- Joins a swing shaft to the two guide rods and two side beams of a picker's overhung frame.
- Datum: the shaft's end face x = 0, with x running toward the column; shaft axis y = z = 0.
- Shaft: 35 mm, up to a shoulder at x = 51. Its key, 10 x 8 x 36, stands 3 mm proud on top, centred at x = 25.5.
- Guide rods: 20 mm, y = ±78, ending at x = 28, with M8 threads in their ends.
- Beams: webs at y = ±109, 50.4 mm free between flanges, inner ends at x = 58; M5 screws at x = 8 and 50, z = ±19.5.
- Column: a cover of 110 mm faces the block at x = 52.5, and a hub of 120 mm at x = 63; neither may touch.
- Bending 300 N m, torque up to 160 N m, reversing.
- Must come off the shaft for repairs.

Rods, beams and shaft must all stay parallel to each other, so one solid block takes them all. It is milled from 6061-T6 bar; at 400 a year that needs no pattern.

The block is 58 mm long. Its side tongues are 50 mm high and slip between the beams' flanges with 0.4 mm to spare, so the flanges help the screws to carry the load.

The shaft's bore is slit downward into a lug 44 mm wide, and an M10 screw pinches it shut. The pinch removes play under reversing torque, the key gives the angle, and slackening the screw frees the block.

Each rod sits 28 mm deep. An M8 screw from the column side, its head sunk 15 mm, pulls the rod against the bore's floor. A recess 7 mm deep and 124 mm wide leaves 1.5 mm before the bearing cover.

The model, in CadQuery:

```python
"""Root block. The shaft's end face, x = 0 in the brief, lies at x = -134 here; y and z are the same."""

import cadquery as cq

PITCH = {3: 0.5, 4: 0.7, 5: 0.8, 6: 1, 8: 1.25, 10: 1.5, 12: 1.75, 16: 2}
CLEAR = {3: 3.4, 4: 4.5, 5: 5.5, 6: 6.6, 8: 9, 10: 11, 12: 13.5, 16: 17.5}
COUNTERBORE = {3: 6, 4: 8, 5: 9.5, 6: 11, 8: 14, 10: 17.5}
LEAD = 0.5  # lead-in of seats
COLUMN_W = 120
SHAFT_ROOT_D = 35
ROOT_KEY = (10, 8, 36, 5)
SLIT = 3
BEAM_IN = 109
BEAM_SCREW_X, BEAM_SCREW_Z = (-721, -126, -84), (-19.5, 19.5)
TONGUE_H = 50
ROOT_X, ROOT_RECESS_X, ROOT_BOSS_D, ROOT_LUG_W, ROOT_LUG_Z, ROOT_PINCH = (-134, -76), -83, 68, 44, -58, (-108, -43)
ROD_D = 20
ROD_Y = 78
ROD_X = (-722, -106)


def block(x, y, z):
    return cq.Workplane(origin=(x[0], y[0], z[0])).box(x[1] - x[0], y[1] - y[0], z[1] - z[0], centered=False)


def both(width, middle=0):
    return middle - width / 2, middle + width / 2


def tap(body, plane, points, d, depth):
    """A blind thread, with three pitches of core hole under it."""
    pitch = PITCH[d]
    return body.copyWorkplane(plane).pushPoints(points).cboreHole(core_drill(d, pitch), d, depth, depth + 3 * pitch)


def core_drill(d, pitch):
    return round(d - pitch + 0.01, 1)


def counterbore(body, plane, points, d, sunk, depth):
    return body.copyWorkplane(plane).pushPoints(points).cboreHole(CLEAR[d], COUNTERBORE[d], sunk, depth)


def seat(body, plane, points, d, depth):
    """A bore that fits, with its lead-in."""
    return body.copyWorkplane(plane).pushPoints(points).cskHole(d, d + 2 * LEAD, 90, depth)


def keyway(key, d):
    """From the axis to the floor of the hub's keyway."""
    return d / 2 + key[1] - key[3] + 0.3


length = ROOT_X[1] - ROOT_X[0]
back = cq.Workplane("YZ", origin=(ROOT_X[0], 0, 0))

# tongue and lug
root = (
    back.polyline([
        (ROOT_LUG_W / 2, ROOT_LUG_Z),
        (ROOT_LUG_W / 2, -TONGUE_H / 2),
        (BEAM_IN, -TONGUE_H / 2),
        (BEAM_IN, TONGUE_H / 2),
        (-BEAM_IN, TONGUE_H / 2),
        (-BEAM_IN, -TONGUE_H / 2),
        (-ROOT_LUG_W / 2, -TONGUE_H / 2),
        (-ROOT_LUG_W / 2, ROOT_LUG_Z),
    ])
    .close()
    .extrude(length)
    .edges("|X and <Z")
    .fillet(8)
    .edges("|X and (<Y or >Y)")
    .fillet(1)
    .edges("|X")
    .filter(lambda e: abs(e.Center().y) < ROOT_LUG_W / 2 + 1 and abs(e.Center().z + TONGUE_H / 2) < 0.1)
    .fillet(12)
)

# boss
boss = cq.Workplane("YZ", origin=(ROOT_X[0], 0, 2)).circle(ROOT_BOSS_D / 2 - 2).extrude(length)
root = (
    root.union(boss)
    .edges("|X")
    .filter(lambda e: abs(e.Center().y) < ROOT_BOSS_D / 2 and abs(e.Center().z - TONGUE_H / 2) < 0.1)
    .fillet(12)
)

# column recess, shaft bore, keyway and slit
root = root.cut(block((ROOT_RECESS_X, ROOT_X[1]), both(COLUMN_W + 4), both(200)))
root = seat(root, cq.Workplane("YZ", origin=(ROOT_RECESS_X, 0, 0)), [(0, 0)], SHAFT_ROOT_D, ROOT_RECESS_X - ROOT_X[0])
root = root.cut(block(ROOT_X, both(ROOT_KEY[0]), (0, keyway(ROOT_KEY, SHAFT_ROOT_D))))
root = root.cut(block(ROOT_X, both(SLIT), (ROOT_LUG_Z, 0)))

# pinch screw
root = counterbore(
    root, cq.Workplane("XZ", origin=(0, -ROOT_LUG_W / 2 - 5, 0)), [ROOT_PINCH], 10, 12, ROOT_LUG_W / 2 + 5
)
root = root.copyWorkplane(cq.Workplane("XZ")).pushPoints([ROOT_PINCH]).hole(10, ROOT_LUG_W / 2)

# rods and their screws
root = seat(
    root,
    cq.Workplane("ZY", origin=(ROOT_X[0], 0, 0)),
    [(0, y) for y in both(2 * ROD_Y)],
    ROD_D + 0.02,
    ROD_X[1] - ROOT_X[0],
)
root = counterbore(
    root, cq.Workplane("YZ", origin=(ROOT_X[1], 0, 0)), [(y, 0) for y in both(2 * ROD_Y)], 8, 15, 40
)

# beam threads
places = [(x, z) for x in BEAM_SCREW_X[1:] for z in BEAM_SCREW_Z]
root = tap(root, cq.Workplane("XZ", origin=(0, -BEAM_IN, 0)), places, 5, 13)
root = tap(root, cq.Workplane("ZX", origin=(0, BEAM_IN, 0)), [(z, x) for x, z in places], 5, 13)

result = root
```
